A kettle's whistle needs its lower plate: a cup under the lid that sends steam jets at matching holes above.

Datum is the underside of the lid's flat centre, with heights measured downward. The lid there is 0.5 mm thick and has four 6 mm holes at radius 15.5. A slot, 4.3 x 1.1 mm, lies at radius 22.25, midway between two of them. A flat catch spring, 12 mm wide and 0.6 mm thick, crosses under the lid at right angles to the slot's direction from the centre. An M4 screw with a 9 mm washer comes from below and must clamp the spring hard; the spring also needs holding up about 22 mm out on both sides.

The whistle sounds in the space between the plates, 5 to 6 mm deep to start with. Up to 1.5 L of steam passes each second, at no more than 150 Pa for this plate. No water may stay in it. 200,000 are needed yearly.

Steam at 1.5 L/s through four 6 mm holes, 113 mm², runs at 13 m/s and costs about 140 Pa, so the lid's own hole size suits this plate too. The holes sit in the lowest part of the floor, and water drains through them.

The cup is 45 mm across, drawn from 0.5 mm 304. Its floor leaves 5.5 mm between the plates. The depth may change once samples have been blown.

In the middle a boss rises to the spring's underside, so the screw clamps boss, spring and lid directly. The rim stops 0.1 mm short of the lid for the same reason. Two seats cut in the rim, 12.3 mm wide, carry the spring 22 mm out.

A tongue 4 mm wide stands on the rim and passes through the slot, which keeps the two sets of holes in line. The pan is blanked, drawn, pierced, trimmed and tumbled.

CAD program (CadQuery, mm):

```python
"""Lid pan, where it sits in the kettle: z points up, and the datum, the underside of the lid's flat centre, is at z = 8.5."""

import cadquery as cq

SHEET = 0.5  # pan and lid
LID_R = 43
WELL_Z = 9
SCREW_HOLE = 4.3
SPRING_T = 0.6
SPRING_WIDTH = 12
SPRING_Z = WELL_Z - SHEET
PAN_R, BAFFLE_Z, BOSS_Z = 22.5, 2.5, SPRING_Z - SPRING_T - SHEET
PAN_GAP = 0.1  # under the lid, so that the screw clamps boss and spring first
PAN = [(0, BOSS_Z), (6, BOSS_Z), (11.5, BAFFLE_Z), (PAN_R, BAFFLE_Z)]
BOSS_FILLET, BAFFLE_FILLET = 1.5, 2
WHISTLE_HOLES, WHISTLE_D, WHISTLE_R = 4, 6, 15.5
KEY_WIDTH, KEY_HEIGHT, KEY_PLAY = 4, 1.2, 0.3  # a tongue on the rim enters a slot in the lid, and keeps the holes in line
KEY_Y = PAN_R - SHEET / 2
UP = (True, True, False)

# the pan, filled to the top of the key, then hollowed to sheet metal
pan = (
    cq.Workplane("XZ")
    .polyline([*PAN, (PAN_R, SPRING_Z + KEY_HEIGHT), (0, SPRING_Z + KEY_HEIGHT)])
    .close()
    .revolve(360, (0, 0), (0, 1))
    .edges(cq.selectors.RadiusNthSelector(0))
    .fillet(BOSS_FILLET)
    .edges("<Z and %CIRCLE")
    .fillet(BAFFLE_FILLET)
    .faces(">Z")
    .shell(-SHEET)
)

# screw hole and whistle holes
pan = pan.cut(cq.Workplane("XY").circle(SCREW_HOLE / 2).extrude(SPRING_Z))
pan = pan.cut(
    cq.Workplane("XY")
    .polarArray(WHISTLE_R, 180 / WHISTLE_HOLES, 360, WHISTLE_HOLES)
    .circle(WHISTLE_D / 2)
    .extrude(SPRING_Z)
)

# the rim is cut down on both sides of the key
rim = cq.Workplane("XY", origin=(0, 0, SPRING_Z - PAN_GAP)).circle(PAN_R + 1).extrude(2 * KEY_HEIGHT)
key = (
    cq.Workplane("XY", origin=(0, KEY_Y, SPRING_Z - PAN_GAP))
    .rect(KEY_WIDTH, KEY_WIDTH)
    .extrude(2 * KEY_HEIGHT)
)
pan = pan.cut(rim.cut(key))

# room for the spring
pan = pan.cut(
    cq.Workplane("XY", origin=(0, 0, SPRING_Z - SPRING_T))
    .box(2 * LID_R, SPRING_WIDTH + KEY_PLAY, 1, centered=UP)
)

result = pan
```
